The bottom length of a three-part pole holds a phone in front of a wheelchair rider. It stands in a collar with a 16.1 mm bore 34 mm deep, whose floor is the datum, and receives the next length, a tube 14 mm outside whose lower end lies 96 mm above that floor and needs at least 25 mm of hold; it is crimped in at the length in use. A knock or a grab at the phone, 348 mm up, can reach 50 N; the pole is in plain sight, gets wet and is handled daily, and we make 300 chairs a year.

A 16 x 1 mm tube enters the collar as it comes. It wouldn't surely take the next length so: a 14 mm bore leaves no clearance on a 14 mm tube, and either can be off by 0.1 mm. The bore is therefore opened to 14.2 mm with a reamer, 32 mm deep from the mouth, which clears even a tube of 14.1 mm. Bright 304 tube needs no coating, which would wear off under hands and take up the fit.

The bending is greatest at the collar's mouth: 50 N × 314 mm = 16 N m, or 94 MPa on a section modulus of 166 mm³. That is under half of the yield stress of 304. For 2 mm under the next tube the reamed wall stands alone; it takes 50 N × 254 mm = 13 N m there, or 83 MPa on 153 mm³.

Sawn to 126 mm, the tube gives the next length 30 mm of hold. Two rings, 1.1 mm wide and 0.3 mm deep, are turned 3 and 8 mm under the mouth. They leave 0.6 mm of the reamed wall, which is crimped onto the next tube. That tube lies inside them there, so they don't weaken the pole.

The part in build123d (millimetres):

```python
"""Lower pole."""

from build123d import *

POLE = [(16, 474, 600), (14, 570, 680), (12, 650, 731)]
POLE_WALL = 1
POLE_RINGS = (3, 8)
POLE_RING = (1.1, 0.3)
POLE_REAM = (0.2, 32)  # clearance on the next length, and depth from the mouth
FOOT = (Align.CENTER, Align.CENTER, Align.MIN)


def make_ring(outside, inside, height):
    """A plain ring or tube, standing on z = 0."""
    with BuildPart() as ring:
        Cylinder(outside / 2, height, align=FOOT)
        if inside:
            Hole(inside / 2)
    return ring.part


k = 0

(d, foot, top), (width, depth), (slip, reach) = POLE[k], POLE_RING, POLE_REAM
with BuildPart() as tube:
    add(make_ring(d, d - 2 * POLE_WALL, top - foot))
    if k < len(POLE) - 1:
        with Locations((0, 0, top - foot - reach)):
            Cylinder((POLE[k + 1][0] + slip) / 2, reach, align=FOOT, mode=Mode.SUBTRACT)  # reamed for the next length
        with Locations(*[(0, 0, top - foot - under - width) for under in POLE_RINGS]):
            add(make_ring(d + 1, d - 2 * depth, width), mode=Mode.SUBTRACT)

result = tube.part
```
